Behind a robot arm's column, a moving loop of ten cables must be anchored so that its pull never reaches the plugs on the circuit board. The bundle is 18.4 mm thick, runs level about 122 mm above a 12 mm plywood board and is held by a 3.6 mm cable tie; the board has pilot holes for two 3 mm wood screws, 36 mm apart on a line across the bundle. Allow 10 N of pull in any direction, indoors, and plan for 50 a year.

This is a small cantilever: 10 N at 122 mm. The post is 18 mm deep and tapers from 24 mm at the root to 7 mm at the top, following the bending moment. At the root that gives 10 x 115 / 1,296 = 0.9 MPa, so PETG is ample.

It prints lying on its side. The layers then run up the post, and the pull does not try to peel them apart.

The foot is 46 mm wide and 7 mm thick, with countersunk holes for the screws. Pulled along the bundle, it tips over its 18 mm depth, and each screw sees 1,220 / 9 / 2 = 68 N.

On top is a bridge 7 mm wide with a tunnel 4.6 mm wide and 2.6 mm high. The tie passes under it and round the bundle, so the cables cannot lift off.

The model, in OpenSCAD:

```openscad
/* Cable post. */

$fn = 96;

CLEAR_3 = 3.4;  // ISO 273, medium
TRAY_T = 4;
TRAY_FOOT_H = 3;
TRAY_TOP = TRAY_FOOT_H + TRAY_T;
SADDLE_W = 7;
SADDLE_T = 2.5;
SADDLE_GAP = 2.6;
SADDLE_SLOT = 4.6;
POST_W = 18;
POST_H = 108;
POST_ROOT = 24;
POST_FOOT = 46;
POST_SCREW = 18;
eps = 0.01;

module bore(d, z0, z1) {
    translate([0, 0, z0 - eps])
        cylinder(d = d, h = z1 - z0 + 2 * eps);
}

// A 90 degree cone of diameter d in the face at z, which looks up.
module countersink(d, z) {
    depth = d / 2 - 0.5;
    translate([0, 0, z - depth])
        cylinder(r1 = d / 2 - depth, r2 = d / 2 + eps, h = depth + eps);
}

// The opening that a cable tie goes through; the cables lie along y.
module tie_slot() {
    translate([-SADDLE_W / 2 - eps, -SADDLE_SLOT / 2, 0])
        cube([SADDLE_W + 2 * eps, SADDLE_SLOT, SADDLE_GAP]);
}

POST_HOLES = [-POST_SCREW, POST_SCREW];
SADDLE_TOP = POST_H + SADDLE_GAP + SADDLE_T;

half = [
    [POST_FOOT / 2, 0],
    [POST_FOOT / 2, TRAY_TOP],
    [POST_ROOT / 2, TRAY_TOP],
    [SADDLE_W / 2, POST_H],
    [SADDLE_W / 2, SADDLE_TOP]
];

difference() {
    rotate([90, 0, 0])
        linear_extrude(height = POST_W, center = true)
            polygon(concat(half, [for (i = [len(half) - 1 : -1 : 0]) [-half[i][0], half[i][1]]]));

    translate([0, 0, POST_H])
        tie_slot();

    for (x = POST_HOLES)
        translate([x, 0, 0]) {
            bore(CLEAR_3, 0, TRAY_TOP);
            countersink(6, TRAY_TOP);
        }
}
```
